A plastic device base hooks one lip of a 35 mm top-hat rail; this sliding catch must snap behind the other lip and let go when a screwdriver draws it. From the rail's centre, the lip's edge is at 17.5 mm; the lip is 1 mm thick, with its underside 6.5 mm above the mounting plate. The catch slides on ledges 4.2 mm above the plate, in a channel 20 mm wide, and can be drawn 2.4 mm. Two pegs of the base reach down into the channel and keep the catch in when there is no rail; they stand 30.1 to 32.5 mm from the rail's centre, and 8.2 to 9.6 mm to each side of the channel's middle. A spring of 3.4 mm outside and 2.4 mm inside diameter bears on a fixed post at 36.5 mm. It is 14 mm long on the rail and pushes with 7.8 N. The base's end wall is at 44.9 mm, and the screwdriver works outside it. Pulling a plug can lift the catch against the lip with 30 N. Yearly need: 60,000.

One piece of 1 mm DC01 strip does all of this. It is punched, blanked and bent in a die, then zinc plated. The noses snap over a lip only a few times in the base's life, so they need no hardening.

Two upright cheeks, 14 mm over their outsides, end in noses that reach 1.5 mm under the lip, so the 2.4 mm of travel clears it with 0.9 mm to spare. Their ramps stand at 60°, and pushing the base down cams the latch back. The tops slope at 12° and wedge under the lip. Lifted with 30 N, they push the latch back with 30 x tan 12° = 6.4 N even without friction, less than the spring's 7.8 N.

Wings 19.5 mm wide run on the ledges. Their two pairs leave 5.7 mm between them for the pegs, which stop the rear pair. A tongue 1.6 mm wide, cut from the same sheet, goes inside the spring and keeps it in line. The loop for the screwdriver slopes down at 17°, and its opening shows 1.2 mm beyond the end wall.

The model, in FreeCAD:

```python
"""Rail latch. Two upright cheeks end in noses: the rail's lip cams them back by their ramps, their tops then wedge under it, and their throats press on its edge.
The origin is on the rail's centre line, at the middle of the sheet's thickness, 4.75 above the mounting plate; x points to the screwdriver loop."""

from math import cos, radians, sin, tan

import FreeCAD as App
import Part
from FreeCAD import Vector

RAIL_W = 35
RAIL_H = 7.5
RAIL_T = 1
LATCH_T = 1
LATCH_Z = 4.75
LATCH_W = 19.5
LOOP_W, LOOP_BAR, LOOP_X, LOOP_L, LOOP_ANGLE = 10, 1.3, 37.5, 10.4, 17
LATCH_LINE = [Vector(LOOP_X - 20, 0, 0), Vector(LOOP_X, 0, 0), Vector(LOOP_X + LOOP_L * cos(radians(LOOP_ANGLE)), 0, -LOOP_L * sin(radians(LOOP_ANGLE)))]
CHEEK_X = (20.2, 23)
CHEEK_Y = 7
CHEEK_R = 0.5
WINGS = ((24, 27.3), (33, 37))
CHEEK_Z = (LATCH_T / 2 + CHEEK_R, RAIL_H - 0.15 - LATCH_Z)
NOSE_X, NOSE_H, RAMP_ANGLE, WEDGE_ANGLE = (16, RAIL_W / 2, 19.2), 3.3, 60, 12  # tip, throat and back
WEDGE = [(x, RAIL_H - RAIL_T - LATCH_Z + (x - RAIL_W / 2) * tan(radians(WEDGE_ANGLE))) for x in NOSE_X[:2]]
RAMP = [(NOSE_X[0] + drop / tan(radians(RAMP_ANGLE)), WEDGE[0][1] - 0.2 - drop) for drop in (NOSE_H, 0)]
CHEEK = [*RAMP, *WEDGE, (NOSE_X[1], CHEEK_Z[1]), (CHEEK_X[1], CHEEK_Z[1]), (CHEEK_X[1], CHEEK_Z[0]), (NOSE_X[2], CHEEK_Z[0]), (NOSE_X[2], RAMP[0][1])]
LATCH_SPRING_X = 22.5
TONGUE_L = 9
TONGUE_W = 1.6


def rect(u0, u1, v0, v1):
    """A rectangle seen from above, by its edges, as a block from z = -5 to 5."""
    return Part.makeBox(u1 - u0, v1 - v0, 10, Vector(u0, v0, -5))


def bent(line, thickness, radius):
    """The edge view of a strip, bent about its middle line with this inner radius."""
    start, bend, end = line
    u = (bend - start).normalize()
    v = (end - bend).normalize()
    inward = (v - u).normalize()
    half_turn = u.getAngle(v) / 2
    middle = radius + thickness / 2
    centre = bend + inward * (middle / cos(half_turn))
    a = bend - u * (middle * tan(half_turn))
    b = bend + v * (middle * tan(half_turn))
    da = (centre - a).normalize() * (thickness / 2)
    db = (centre - b).normalize() * (thickness / 2)
    edges = [
        Part.LineSegment(start + da, a + da),
        Part.Arc(a + da, centre - inward * radius, b + db),
        Part.LineSegment(b + db, end + db),
        Part.LineSegment(end + db, end - db),
        Part.LineSegment(end - db, b - db),
        Part.Arc(b - db, centre - inward * (radius + thickness), a - da),
        Part.LineSegment(a - da, start - da),
        Part.LineSegment(start - da, start + da),
    ]
    return Part.Face(Part.Wire([edge.toShape() for edge in edges]))


def latch_outline(end):
    """The latch from above, without its cheeks: wings, the spring's window and tongue, and the screwdriver loop."""
    loop = rect(LOOP_X - 5, end, -LOOP_W / 2, LOOP_W / 2)
    corners = [e for e in loop.Edges if e.CenterOfMass.x > end - 0.01 and abs(e.CenterOfMass.z) < 0.01]
    loop = loop.makeFillet(1.5, corners)
    outline = loop.fuse([
        rect(CHEEK_X[0], WINGS[0][0], LATCH_T + CHEEK_R - CHEEK_Y, CHEEK_Y - LATCH_T - CHEEK_R),
        rect(WINGS[0][0], WINGS[1][1], -CHEEK_Y, CHEEK_Y),
        *[rect(*x, -LATCH_W / 2, LATCH_W / 2) for x in WINGS],
    ])
    outline = outline.cut([
        rect(LATCH_SPRING_X, LOOP_X + 4, -TONGUE_W / 2 - 1.1, TONGUE_W / 2 + 1.1),
        rect(LOOP_X + 3, end - LOOP_BAR, -LOOP_W / 2 + LOOP_BAR, LOOP_W / 2 - LOOP_BAR),
    ])
    tongue = rect(LATCH_SPRING_X, LATCH_SPRING_X + TONGUE_L, -TONGUE_W / 2, TONGUE_W / 2)
    return outline.fuse(tongue).removeSplitter()


side = CHEEK_Y - LATCH_T / 2
strip = bent(LATCH_LINE, LATCH_T, LATCH_T).translated(Vector(0, -LATCH_W / 2, 0)).extrude(Vector(0, LATCH_W, 0))
latch = strip.common(latch_outline(LATCH_LINE[-1].x))

cheek_line = [Vector(CHEEK_X[0], y, z) for y, z in ((side - 3, 0), (side, 0), (side, CHEEK_Z[1]))]
cheek = bent(cheek_line, LATCH_T, CHEEK_R).extrude(Vector(CHEEK_X[1] - CHEEK_X[0], 0, 0))
nose_points = [Vector(x, side - LATCH_T / 2, z) for x, z in CHEEK]
nose = Part.Face(Part.makePolygon(nose_points + nose_points[:1])).extrude(Vector(0, LATCH_T, 0))
cheek = cheek.fuse(nose).removeSplitter()

result = latch.fuse([cheek, cheek.mirror(Vector(0, 0, 0), Vector(0, 1, 0))]).removeSplitter()
Part.show(result)
```
